Fingers must be kept off a clutch that turns at 50 rpm between a reel's bearing housing and its motor. 200 a year.

Datum: the clutch's axis on the mounting plate; z away from the plate. On one side, at x 38, stands a flat steel web, 66 mm wide and 3 mm thick, with 4 mm holes for M3 screws at y ±25.5, z 33. The screws go in from the web's far side. The motor's mounting sheet closes the space above z 59.5. Under it, at x ±23, y ±23, the heads of the motor's four screws, 8.5 mm across, reach down to z 54.5.

Inside are the housing's flange (30 mm radius, with screw heads up to z 10), its barrel (20 mm radius, up to z 23.5) and the clutch (25 mm across, up to z 54.5). The piece must go on and come off from the side opposite the web, with all of these in place. Nothing is in the way outside, up to 40 mm from the axis.

The web already closes one side, so a U round the other three is enough. I roll 1.5 mm DC01 to a half round, 66 mm across like the web, which clears the flange by 1.5 mm inside. Two lips, 12.3 mm wide, fold inward and lie on the web.

Those lips have to pass the housing on the way in. They stop 20.7 mm from the axis, 0.7 mm outside the barrel, and start 12 mm above the plate, over the flange and its screw heads.

The guard reaches from z 1 to z 54, 0.5 mm short of the motor's screw heads. The 5.5 mm left under the motor's sheet is too narrow for a finger. Since the screws come from the far side, each lip has a 4.2 mm hole for a pressed-in M3 nut, and nobody has to hold a nut inside. Such a nut needs 4.8 mm from its hole's centre to the lip's free edge, or the edge bulges. That sets the lips' width: 12 mm would leave only 4.5 mm.

The blank is laser-cut, and the guard is powder-coated.

CAD program (OpenSCAD, mm):

```openscad
// Coupling guard. Slides over the clutch from the side opposite the web; its lips pass the bearing housing and are screwed to the web.

$fn = 192;

CLINCH_HOLE = 4.2;  // hole for an M3 self-clinching nut
COVER_T = 1.5;
HOUSING_FLANGE = 6;
TAKE_UP_WEB = 38;
TAKE_UP_BRACKET_W = 66;
COUPLING_GUARD_H = 54;
COUPLING_GUARD_LIP = 12.3;  // leaves 4.8 from the nut's centre to the free edge
COUPLING_GUARD_SCREWS = [[-25.5, 33], [25.5, 33]];  // y, z

half = TAKE_UP_BRACKET_W / 2;
t = COVER_T;
eps = 0.01;

module outline(inset) {
    hull() {
        circle(r = half - inset);
        for (way = [-1, 1])
            translate([TAKE_UP_WEB - 2 * t, way * (half - 2 * t)])
                circle(r = 2 * t - inset);
    }
}

module profile() {
    difference() {
        outline(0);
        outline(t);
        // opening between the lips
        translate([TAKE_UP_WEB - 2 * t, COUPLING_GUARD_LIP - half])
            square([3 * t, 2 * (half - COUPLING_GUARD_LIP)]);
    }
}

module guard() {
    difference() {
        translate([0, 0, 1])
            linear_extrude(COUPLING_GUARD_H - 1)
                profile();

        // clearance for the housing's flange
        translate([TAKE_UP_WEB - 3 * t, -half - eps, 0])
            cube([3 * t + eps, 2 * (half + eps), 2 * HOUSING_FLANGE]);

        for (spot = COUPLING_GUARD_SCREWS)
            translate([TAKE_UP_WEB - t - eps, spot[0], spot[1]])
                rotate([0, 90, 0])
                    cylinder(d = CLINCH_HOLE, h = t + 2 * eps);
    }
}

guard();
```
